- Job: first driving gear of a small winch servo, fixed to the motor shaft for life.
- Shaft: 1.5 mm across, with a knurl 1.56 mm over its crests along the last 2 mm.
- Mate: a plastic wheel at 9.0 mm centres with 50 teeth, module 0.3, pressure angle 25°, profile shift -0.2 and a 15.5 mm tip circle. Its 1.2 mm face starts 0.2 mm above the lower end of the knurl. The reduction is 5:1.
- Assembly: already on the motor shaft, it passes through a 4.47 mm hole.
- Load: 3.6 mN·m at stall; 11,600 rpm unloaded, both directions, greased.
- Quantity: 50,000 a year.

A 5:1 reduction from 50 teeth fixes 10 teeth. At 25° a gear below about 2 / sin² 25° = 11 teeth is undercut, so the profile is shifted outward by 0.2 module, which matches the wheel's -0.2. The tip circle is 3.72 mm and passes the 4.47 mm hole.

The tooth force is only 3.6 / 1.5 = 2.4 N. The press fit decides the material: between the 1.5 mm bore and the 2.37 mm root circle there is 0.43 mm of wall. Plastic that thin would creep and let go, while brass keeps its grip on the knurl.

The blank is turned, drilled and parted from rod in one chucking, then hobbed on its bore so that the teeth run true to it, and tumbled. It is 2 mm long, to use the whole knurl. A 0.15 mm chamfer breaks the upper tooth ends.

The model, in FreeCAD:

```python
"""Motor pinion."""

from math import acos, cos, pi, radians, sin, tan

import FreeCAD as App
import Part
from FreeCAD import Vector

STAGES = [(10, 50, 0.3, 0.2, 1.2, 0.85, 1.2), (10, 44, 0.35, 0.25, 1.25, 0.85, 1.7), (9, 33, 0.45, 0.25, 1.2, 0.85, 3.1), (10, 27, 0.6, 0.2, 1.15, 0.8, 5)]
PRESSURE_ANGLE = 25
TIP_CLEARANCE, ROOT_ROUND = 0.2, 0.3  # in modules
PINION_L = 2
PINION_BORE_D = 1.5
PINION_CHAMFER = 0.15
ORIGIN, UP = Vector(0, 0, 0), Vector(0, 0, 1)


def polar(radius, angle):
    return Vector(radius * cos(angle), radius * sin(angle), 0)


def tip_diameter(count, module, addendum):
    return module * (count + 2 * addendum)


def tooth_gaps(length, count, module, shift, addendum, mate_addendum, first_gap):
    """The gaps of an involute spur gear with round roots, the middle of one gap at first_gap degrees."""
    pressure = radians(PRESSURE_ANGLE)
    base_r = module * count / 2 * cos(pressure)
    tip_r = tip_diameter(count, module, addendum) / 2
    root_r = module * (count / 2 - mate_addendum - TIP_CLEARANCE)

    def half_gap(radius):
        roll = acos(min(1, base_r / radius))
        return (pi / 2 - 2 * shift * tan(pressure)) / count + tan(roll) - roll - tan(pressure) + pressure

    start, end = root_r + ROOT_ROUND * module, tip_r + 0.05 * module
    radii = [start + (end - start) * k / 6 for k in range(7)]
    left, right = ([polar(r, side * half_gap(r)) for r in radii] for side in (1, -1))
    flanks = []
    for points in (left, right):
        curve = Part.BSplineCurve()
        curve.interpolate(points)
        flanks.append(curve.toShape())
    root = Part.Arc(left[0], Vector(root_r, 0, 0), right[0]).toShape()
    outside = Part.Arc(left[-1], Vector(end, 0, 0), right[-1]).toShape()
    profile = Part.Face(Part.Wire([flanks[0], outside, flanks[1], root]))
    gap = profile.extrude(Vector(0, 0, length))
    return [gap.rotated(ORIGIN, UP, first_gap + 360 / count * k) for k in range(count)]


def pinion_gaps(stage, length, toward=180):
    """A tooth points at the wheel, which lies toward this angle."""
    count, _, module, shift, addendum, mate_addendum, _ = STAGES[stage]
    return tooth_gaps(length, count, module, shift, addendum, mate_addendum, toward + 180 / count)


count, _, module, _, addendum, *_ = STAGES[0]
blank = Part.makeCylinder(tip_diameter(count, module, addendum) / 2, PINION_L)
top_edges = [e for e in blank.Edges if e.BoundBox.ZMin > PINION_L - 0.01]
blank = blank.makeChamfer(PINION_CHAMFER, top_edges)
# The seam of the blank lies in a tooth gap, so that no tooth tip is split
blank = blank.rotated(ORIGIN, UP, 180 / count)

bore = Part.makeCylinder(PINION_BORE_D / 2, PINION_L + 2, Vector(0, 0, -1))
pinion = blank.cut(pinion_gaps(0, PINION_L)).cut(bore)

result = pinion
Part.show(result)
```
